Six arms carry the current of a withdrawable 12 kV breaker from its poles back to sprung finger contacts, which slide onto the cubicle's fixed pins. We need 4,800 arms a year. Lengths are from the pole's terminal face.

1. Current: 1600 A continuous in 40 °C air without a fan; 31.5 kA for 4 s.
2. Terminal: a flat silvered copper face, 75 mm in diameter, with an M16 thread on its axis. Four sunk screws leave 18.5 mm pockets in it, centred 15 mm to each side of the axis, two of them 15 mm below it and two 20 mm above. It can only be reached from the arm's free end.
3. Contact: 36 fingers in a ring grip the arm with humps 6 mm wide, centred at 178 mm, which close to 53 mm diameter. Springs press each finger on with 20 N. Racking drags each ring along the axis with 1500 N / 6 = 250 N.
4. An insulating sleeve surrounds the arm. Its 3 mm flange, of 50.4 mm bore, lies on the terminal face and must be pressed there by an O-ring squeezed to 1.6 mm. Behind it the bore exceeds 70 mm.
5. The whole breaker may weigh 150 kg.

The arm is a copper tube with a floor, turned and drilled from 55 mm bar and silver plated so that its contact faces stay clean.

The 46 mm bore leaves 714 mm², or 1600 / 714 = 2.2 A/mm². Boring takes out 1,662 mm² x 171 mm of copper, about 2.5 kg an arm, or 15 kg a breaker. It also lets in an M16 screw with a 39 mm conical washer, which clamps the 15 mm floor to the terminal.

Near the free end a groove of 53 mm diameter and 8 mm width holds the fingers' humps. Its 1 mm shoulders take the 250 N of racking drag. The section there is still 544 mm². The shoulders slope, so the springs must hold the humps down: on the gentler slope, 1 in 3, their 36 x 20 N = 720 N resist 240 N without friction, and about 320 N with a friction coefficient of only 0.1.

The foot is reduced to 50 mm diameter over 4.6 mm: 3 mm for the sleeve's flange and 1.6 mm for the squeezed O-ring. The step presses the ring, while the copper foot alone bears on the terminal. Otherwise the joint would be clamped through plastic and would loosen. Clear of the screw hole and the terminal's four pockets, the foot bears on about 1,100 mm², still more than the tube's section.

The part in FreeCAD (millimetres):

```python
"""Contact arm."""

import FreeCAD as App
import Part
from FreeCAD import Vector

TONGUE_Y = 10
DEPTH = TONGUE_Y + 598
FIXED_CONTACT_D = 55
POLE_Y = 307
TUBE_FLAT = 56
SEAT_T = 24
SEAT_FACE = TUBE_FLAT + SEAT_T
TULIP_LENGTH = 50
TULIP_Y = DEPTH - TULIP_LENGTH
SLEEVE_FLANGE, SLEEVE_RING_GAP = 3, 1.6  # an O-ring 50 x 2 presses the sleeve home, so that the arm bears on its seat alone
ARM_LENGTH, ARM_BORE = TULIP_Y + 15 - POLE_Y - SEAT_FACE, 46

r, end, step = FIXED_CONTACT_D / 2, ARM_LENGTH, SLEEVE_FLANGE + SLEEVE_RING_GAP

# section in (radius, level)
points = [
    (8.5, 0),
    (25, 0),
    (25, step),
    (r, step),
    (r, end - 15),
    (r - 1, end - 12),
    (r - 1, end - 4),
    (r, end - 2),
    (r - 1, end),
    (ARM_BORE / 2, end),
    (ARM_BORE / 2, 15),
    (8.5, 15),
]
section = Part.Face(Part.makePolygon([Vector(x, y, 0) for x, y in points + points[:1]]))
contact_arm = section.revolve(Vector(0, 0, 0), Vector(0, 1, 0), 360)

result = contact_arm
Part.show(result)
```
